A quadcopter's battery, 1,000 a year, needs the lower part of a case that stands a shower and holds six lithium cells in a crash, within a bay 63 mm wide and 158 mm long. From the lid's seam at z = 0, the cells come as one block of 475 g in plastic holders, 145.9 mm long and 59.2 mm wide, which stands on feet at z = -43.8; its end faces are solid at x = ±25 and ±7.5, for about 11 and 17 mm of height below the seam, and must take a shock of 300 g endways. A socket 10 mm wide with flanges 13.4 mm wide drops into the rear wall down to z = -21, and a lid closes the case for good.

Lithium cells ask for a flame-retardant plastic, and a crash asks for a tough one, so I mould the tub in PC-ABS V0 with 1.2 mm walls. It is 156 x 62 mm and 45 mm deep, with a closed floor against wet ground.

The shock is 0.475 × 300 × 9.81 = 1,400 N. A bare end wall would bulge, and four upright ribs on each end, 2 mm deep in a tub 154 mm long, wouldn't save it. Some 65 mm² of them can touch the block where it is solid, which gives about 21 MPa if the load spreads evenly. That is only the crushing, though, and in bending they fail. A middle rib takes some 450 N between floor and seam, 44 mm apart, and has with its share of the wall a section modulus of about 4 mm³. The 2.2 N m there make 550 MPa, where PC-ABS yields at about 55, and the side walls can't take over nine tenths of it. So the tub is 156 mm long and its ribs are only some 1 mm deep, which makes room at each end for a glass-epoxy plate 2 mm thick and 52 mm wide between ribs and block. The plate reaches from 2 mm above the floor, where its corners are cut off by 2 mm to clear the tub's rounds, to 6.5 mm above the seam, so that floor and lid take the push edge-on, and the rear one has a slot 8 mm wide, open at the top, for the socket's body. The two upper cells press with 930 N on the plate's top 24 mm, and the lower one with 470 N about 11 mm above its foot, so the lid takes some 800 N and the floor 600 N. That makes 8.3 N m in the plate. Where the slot leaves 44 mm of width, the section modulus is 44 × 2² / 6 = 29 mm³, so it bends at some 280 MPa and stands about 340. It bows by some 3 mm, and the shallow ribs follow it with a strain of about 2%, where PC-ABS yields at about 4%. The ribs have 0.5° of draft, so their play grows from 0.15 mm at the lower cell to about 0.5 mm near the seam, and a slope at the top guides the plates in, which go in before the block.

The plates ask something of the neighbours. The lid's designer is asked for 156 mm too. The block's designer is asked for the two plates, 18 g together, and for terminal tabs set 0.3 mm further in, as they stand 0.25 mm out of the end faces and would meet the plates. The aircraft's designer is asked to set the battery 1 mm further aft, so that 1 mm stays free at each end of the bay; the socket and its plug then lie 2 mm further aft.

The two middle ribs stand just outside the socket's flanges. The notch widens upward by 3° a side from 10.1 mm, so the mould can shut in it, and the flanges cover it. The socket is bedded in silicone, which keeps the shower out. The lid is welded on by ultrasound, so round the rim runs a ridge 0.4 mm high, which melts first and makes the weld.

CAD program (CadQuery, mm):

```python
"""Battery tub."""

import math
import cadquery as cq

DRAFT = 1
SHUT_DRAFT = 3                          # of open ends and notches, beside which the mould's halves shut on each other
BATTERY_SEAM = 55
BATTERY_BOTTOM = 10
BATTERY_W, BATTERY_L, BATTERY_CORNER, BATTERY_EDGE, BATTERY_WALL = 62, 156, 7.5, 6, 1.2
WELD_RIDGE, RIDGE_FOOT, RIDGE_SLOPE = 0.4, 0.6, 30      # energy director on the tub's rim, which the weld melts down: height, width at its foot, lean of its sides
CELL_D, CELL_L = 21.6, 70.3             # 21700 cell at its largest
LOWER_Z = 24
LIP_T = 1.2
SEPARATOR_T = 0.5
CELL_START = SEPARATOR_T / 2 + LIP_T    # from the middle of the pack
CELL_END = CELL_START + CELL_L
END_RIB_XS, END_RIB_T, END_RIB_PLAY, END_RIB_LEAD = (-25, -7.5, 7.5, 25), 0.9, 0.15, 2
RIB_DRAFT = 0.5
END_PLATE_T = 2                         # glass-epoxy plate between ribs and block, which takes the bending in a crash
XT90 = (10, 21)                         # section of an XT90 plug


def tan(angle):
    return math.tan(math.radians(angle))


def both_sides(points):
    return [*points, *((-x, y) for x, y in reversed(points))]


def battery_plan(inset=0.0):
    """The battery's outline, drawn in by an inset."""
    return (
        cq.Sketch()
        .rect(BATTERY_W - 2 * inset, BATTERY_L - 2 * inset)
        .vertices()
        .fillet(BATTERY_CORNER - inset)
    )


def tub_body(inset=0.0):
    """A drafted block below the seam, its far edge rounded; with an inset, the room inside it."""
    depth = BATTERY_SEAM - BATTERY_BOTTOM
    return (
        cq.Workplane("XY")
        .placeSketch(battery_plan(inset))
        .extrude(-(depth - inset), taper=DRAFT)
        .faces("<Z")
        .edges()
        .fillet(BATTERY_EDGE - inset)
    )


def tub_notch():
    """The way for the socket's neck through the rear wall, which widens from its root to its mouth."""
    root, mouth = -XT90[1], 1
    half, reach = XT90[0] / 2 + 0.05, 10
    return (
        cq.Workplane("XZ", origin=(0, BATTERY_L / 2 - 2 * BATTERY_WALL + reach, 0))
        .polyline(both_sides([(half, root), (half + (mouth - root) * tan(SHUT_DRAFT), mouth)]))
        .close()
        .extrude(reach, both=True)
    )


def end_ribs():
    """Upright ribs on both end walls, behind the plates against which the holders' cups stop, with a lead-in at the top."""
    top, depth = -0.5, BATTERY_SEAM - BATTERY_BOTTOM
    face = CELL_END + LIP_T + END_PLATE_T + END_RIB_PLAY + (BATTERY_SEAM - LOWER_Z + CELL_D / 2) * tan(RIB_DRAFT)
    spread = 2 * depth * tan(RIB_DRAFT)     # by which the ribs are thicker at the bottom
    lead_in = (
        cq.Workplane("YZ")
        .polyline(both_sides([(face - 0.5, top - END_RIB_LEAD - 1), (face + 2, top + 1)]))
        .close()
        .extrude(BATTERY_W, both=True)
    )
    return (
        cq.Workplane("XY", origin=(0, 0, top - depth))
        .pushPoints([(x, j * (face + 2.5)) for x in END_RIB_XS for j in (-1, 1)])
        .rect(END_RIB_T + spread, 5 + spread)
        .extrude(depth, taper=RIB_DRAFT)
        .cut(lead_in)
        .intersect(tub_body(BATTERY_WALL / 2))
    )


# the energy director
land = (BATTERY_WALL - RIDGE_FOOT) / 2
ridge = (
    cq.Workplane("XY")
    .placeSketch(battery_plan(land))
    .extrude(WELD_RIDGE, taper=RIDGE_SLOPE)
    .cut(
        cq.Workplane("XY")
        .placeSketch(battery_plan(land + RIDGE_FOOT))
        .extrude(WELD_RIDGE, taper=-RIDGE_SLOPE)
    )
)

result = (
    tub_body()
    .cut(tub_body(BATTERY_WALL))
    .union(end_ribs())
    .union(ridge)
    .cut(tub_notch())
)
```
